One arm of a robot's forked forearm holds a belt drive that needs a removable lid. Datum: the wrist axis on the arm's flat joint face; x toward the tool, z up. The lid stands on the −y side of that face.

The lid must match the arm's outline, with corners (and radii): (−357, −52) 16; (−172, −31) 500; (−27, −47) 250; (48, −47) 42; (48, 47) 42; (−37, 47) 400; (−252, 70) 200; (−321, 70) 22; (−368, 38) 16; (−368, −12) 60.

M4 threads: (−360, 34), (−346, −43.5), (−245, 62), (−253, −33), (−122, 49), (−126, −29), (29.5, ±31).

Inside, a 38 mm pulley on the axis and a 26.4 mm one at (−241, 33) stand 13 mm proud of the face. Stay within 34 mm of the face.

Spatter and knocks from clamps; IP54. 300 a year.

A folded sheet lid cannot follow this curved outline, and a moulded plastic one would suffer from spatter. I use A356, sand cast, which needs only a pattern. The joint face is then milled flat for sealant.

The lid stands 24 mm above the joint. Its top is 5.5 mm thick and falls away in two shallow slopes from a ridge just above the axis. At the outer edge of the motor pulley, where the roof is lower, about 3 mm stays free. A top at 22 mm would leave only 1 mm there, which is too little: a sand-cast roof can lie 1 mm low, and the pulley would then rub.

The rim is 5 mm wide. The eight screws need more metal than that, so solid bosses stand inside it, 14 mm across at the top and 13.3 mm at the screw seats. Beside the belt room they leave 2.6 mm of wall round a counterbore, and 1.6 mm after a cast shift of 1 mm. Bosses of 11.2 mm would leave only 1.2 mm, which such a shift nearly opens to spray. Each head sits at the bottom of a counterbore, 11 mm above the joint, out of reach of clamps and with a short screw. The outer edges are sloped back to shed knocks. Three slanted flutes and three dimples decorate the rear of the top.

The part in build123d (millimetres):

```python
"""Near cover. The wrist axis lies at x = 742 and the joint face at y = -66; the lid stands from there toward -y."""

import functools
import math
from typing import NamedTuple
from build123d import *

FORE = 742  # elbow axis to wrist axis, along the forearm
X = Vector(1, 0, 0)
Y = Vector(0, 1, 0)
DRAFT = 0.027  # taper of cast walls, 1.5 degrees
PITCH = {2.5: 0.45, 3: 0.5, 4: 0.7, 5: 0.8, 6: 1, 8: 1.25, 10: 1, 12: 1.75}  # M10 is a fine thread
CLEARANCE = {2.5: 2.9, 3: 3.4, 4: 4.5, 5: 5.5, 6: 6.6, 8: 9, 12: 14}
COUNTERBORE = {3: 6.5, 4: 8, 5: 10, 6: 11, 8: 15}
POINT = math.tan(math.radians(20))  # of a 140 degree drill


def across(y):
    return Plane.XZ.offset(-y)


def facing(at, way, x=None):
    """A place at a point, its z along way."""
    return Plane(origin=at, z_dir=way, x_dir=x or (Y if abs(Vector(way).X) > 0.9 else X)).location


def rounded(corners):
    """The circles that round the corners (u, v, radius) of an anticlockwise outline; hollow corners get a negative radius."""
    circles = []
    for before, (u, v, r), after in zip(corners[-1:] + corners[:-1], corners, corners[1:] + corners[:1]):
        a, b = (Vector(p[0] - u, p[1] - v).normalized() for p in (before, after))
        centre = Vector(u, v) + (a + b) * (r / abs(a.cross(b).Z))
        circles.append((centre.X, centre.Y, math.copysign(r, b.cross(a).Z)))
    return circles


def wrap(circles, inset=0):
    """The outline that runs anticlockwise round the circles (u, v, radius) like a belt, drawn in by inset."""
    circles = [(Vector(u, v), r - inset) for u, v, r in circles]
    if len(circles) == 1:
        return Wire.make_circle(circles[0][1], Plane(circles[0][0]))
    normals = []
    for (a, ra), (b, rb) in zip(circles, circles[1:] + circles[:1]):
        normals.append(math.atan2((b - a).Y, (b - a).X) - math.acos((ra - rb) / (b - a).length))
    on = lambda k, angle: circles[k][0] + Vector(math.cos(angle), math.sin(angle)) * circles[k][1]
    edges = []
    for k, (_, r) in enumerate(circles):
        start, end = normals[k - 1], normals[k]
        sweep = (end - start) % math.tau if r > 0 else -((start - end) % math.tau)
        if abs(r) > 1e-6:
            edges.append(Edge.make_three_point_arc(on(k, start), on(k, start + sweep / 2), on(k, end)))
        edges.append(Edge.make_line(on(k, end), on((k + 1) % len(circles), end)))
    return Wire(edges)


def blend(plane, *levels):
    """A ruled loft through levels (height, outline, inset)."""
    return Solid.make_loft([plane(h) * wrap(circles, inset) for h, circles, inset in levels], ruled=True)


def drafted(circles, plane, parting, *ends, edge=0):
    """The outline at the parting, tapering to one end or both, where its edge is broken by edge."""
    levels = [(parting, circles, 0)]
    for end in ends:
        near = end - math.copysign(edge, end - parting)
        taper = abs(near - parting) * DRAFT
        levels += [(near, circles, taper)] + [((near + 2 * end) / 3, circles, taper + 0.35 * edge), (end, circles, taper + edge)] * bool(edge)
    return blend(plane, *sorted(levels, key=lambda row: row[0]))


def rod(d, a, b):
    return Solid.make_cylinder(d / 2, (Vector(b) - Vector(a)).length, Plane(origin=a, z_dir=Vector(b) - Vector(a)))


def block(x0, x1, y0, y1, z0, z1):
    return Solid.make_box(x1 - x0, y1 - y0, z1 - z0, Plane((x0, y0, z0)))


def chamfered(profile):
    """The corners (radius, z) of a half section that is given as (diameter, z) or (diameter, z, chamfer)."""
    points = [Vector(p[0] / 2, p[1]) for p in profile]
    corners = []
    for k, (p, given) in enumerate(zip(points, profile)):
        if len(given) > 2 and given[2]:
            corners += [p + (q - p).normalized() * given[2] for q in (points[k - 1], points[(k + 1) % len(points)])]
        else:
            corners.append(p)
    return [(p.X, p.Y) for p in corners]


def turned(profile, at=Location()):
    """The half section, revolved about z."""
    section = Face(Wire.make_polygon([(r, 0, z) for r, z in chamfered(profile)]))
    return at * Solid.revolve(section, 360, Axis.Z)


def cut(*solids):
    add(list(solids), mode=Mode.SUBTRACT)


class Drilling(NamedTuple):
    """A hole from its mouth along way: plain, tapped or reamed to depth, with a counterbore sink deep."""

    at: Vector
    way: Vector
    d: float
    depth: float
    kind: str = "plain"
    through: bool = True
    sink_d: float = 0
    sink: float = 0

    @property
    def pilot(self):
        return {"plain": self.d, "tapped": round(self.d - PITCH.get(self.d, 0) + 0.01, 1), "reamed": round(self.d - 0.2, 1)}[self.kind]

    @property
    def drilled(self):
        return self.depth + (0 if self.through else {"plain": 0, "tapped": 2.5 * PITCH.get(self.d, 0), "reamed": 1}[self.kind])

    def solid(self):
        profile = [(0, 0)] + ([(self.sink_d, 0), (self.sink_d, self.sink), (self.d, self.sink)] if self.sink else [(self.d, 0)]) + [(self.d, self.depth)]
        if self.drilled > self.depth:
            profile += [(self.pilot, self.depth), (self.pilot, self.drilled)]
        return turned(profile + [(0, self.drilled + (0 if self.through else self.pilot / 2 * POINT))], facing(self.at, self.way))


class Screws(NamedTuple):
    """Like screws: the points under their heads, the way they go in, their size, and the grip that they pass before the thread."""

    points: list
    way: Vector
    d: int
    length: int
    grip: float

    def on(self, place):
        return self._replace(points=[(place * Pos(p)).position for p in self.points], way=(place * Pos(self.way)).position - place.position)

    def places(self, frame=Location()):
        return [frame * facing(p, -self.way) for p in self.points]

    def clear(self, sink=0, start=0, end=None):
        """Clearance holes from start to end of the grip; sink: the depth of a counterbore for the head."""
        depth = (end or self.grip) - start + sink
        return [Drilling(Vector(p) + self.way * (start - sink), self.way, CLEARANCE[self.d], depth, sink_d=COUNTERBORE[self.d] if sink else 0, sink=sink) for p in self.points]

    def tapped(self, through=0):
        """Their threads: blind, or through a wall of that thickness."""
        depth = through or math.ceil(self.length - self.grip + 1.5 * PITCH[self.d])
        return [Drilling(Vector(p) + self.way * self.grip, self.way, self.d, depth, "tapped", bool(through)) for p in self.points]


def machine(*features):
    """Cuts bores, holes and recesses from the piece in hand."""
    cut(*(feature.solid() for feature in features))


FORK_ROOT = 374
FORK_TIP = FORE + 48
FORK_HALF = 66
FORK_SIDE = [(FORK_ROOT + 11, -52, 16), (570, -31, 500), (715, -47, 250), (FORK_TIP, -47, 42), (FORK_TIP, 47, 42), (705, 47, 400), (490, 70, 200), (421, 70, 22), (FORK_ROOT, 38, 16), (FORK_ROOT, -12, 60)]
COVER_SCREWS = [(382, 34), (396, -43.5), (497, 62), (489, -33), (620, 49), (616, -29), (FORE + 29.5, 31), (FORE + 29.5, -31)]  # 7 from the edge, for a wall round each head; above it the counterbores open through the sloped edge
COVER_CROWN, COVER_CREASE, COVER_FALL, COVER_WALL, COVER_RIM, COVER_SEAT, COVER_STOCK = 90, 5, 0.06, 5.5, 5, 11, 3.5  # the crown leaves 3 free over the motor pulley


def cover_screws(side):
    return Screws([Vector(x, side * (FORK_HALF + COVER_SEAT), z) for x, z in COVER_SCREWS], -Y * side, 4, 20, COVER_SEAT)


def roof(drop):
    """What lies under the two slopes of a fork cover's crown, lowered by drop."""
    y = lambda z: COVER_CROWN - drop - abs(z - COVER_CREASE) * COVER_FALL
    section = Wire.make_polygon([(350, 50, -70), (350, y(-70), -70), (350, y(COVER_CREASE), COVER_CREASE), (350, y(90), 90), (350, 50, 90)])
    return Solid.extrude(Face(section), X * 470)


@functools.cache
def cover_skin(side):
    outline, rim = rounded(FORK_SIDE), FORK_HALF - COVER_STOCK
    with BuildPart() as skin:
        add(blend(across, (rim, outline, 0), (FORK_HALF + 12, outline, 0.5), (FORK_HALF + 16, outline, 2), (COVER_CROWN + 1, outline, 9)))
        add(roof(0), mode=Mode.INTERSECT)
        bosses = [drafted([(x, z, 7)], across, COVER_CROWN, rim) for x, z in COVER_SCREWS]  # they leave a wall of 2.6 round each counterbore
        cut(blend(across, (rim, outline, COVER_RIM), (FORK_HALF + 12, outline, COVER_RIM + 0.5), (FORK_HALF + 14, outline, COVER_RIM + 1.7), (COVER_CROWN, outline, COVER_RIM + 9)) - bosses & roof(COVER_WALL))
        crown = lambda x, z: Vector(x, COVER_CROWN - (abs(z - COVER_CREASE)) * COVER_FALL + 1.2, z)
        for a, b in (((421, -2), (446, 23)), ((444, -2), (478, 33)), ((470, -2), (505, 38))):  # three slanted flutes
            cut(rod(5, crown(*a) + Y * 0.9, crown(*b) + Y * 0.4))
        cut(*[Pos(crown(x, -24) + Y * 1.8) * Solid.make_sphere(4) for x in (406, 426, 446)])
        if side < 0:
            mirror(about=Plane.XZ, mode=Mode.REPLACE)
    return skin.part


def cover_holes(side):
    return cover_screws(side).clear(sink=COVER_CROWN - FORK_HALF - COVER_SEAT)


side = -1

with BuildPart() as cover:
    add(cover_skin(side))
    cut(block(350, 810, -FORK_HALF, FORK_HALF, -70, 90))
    machine(*cover_holes(side))

result = cover.part
```
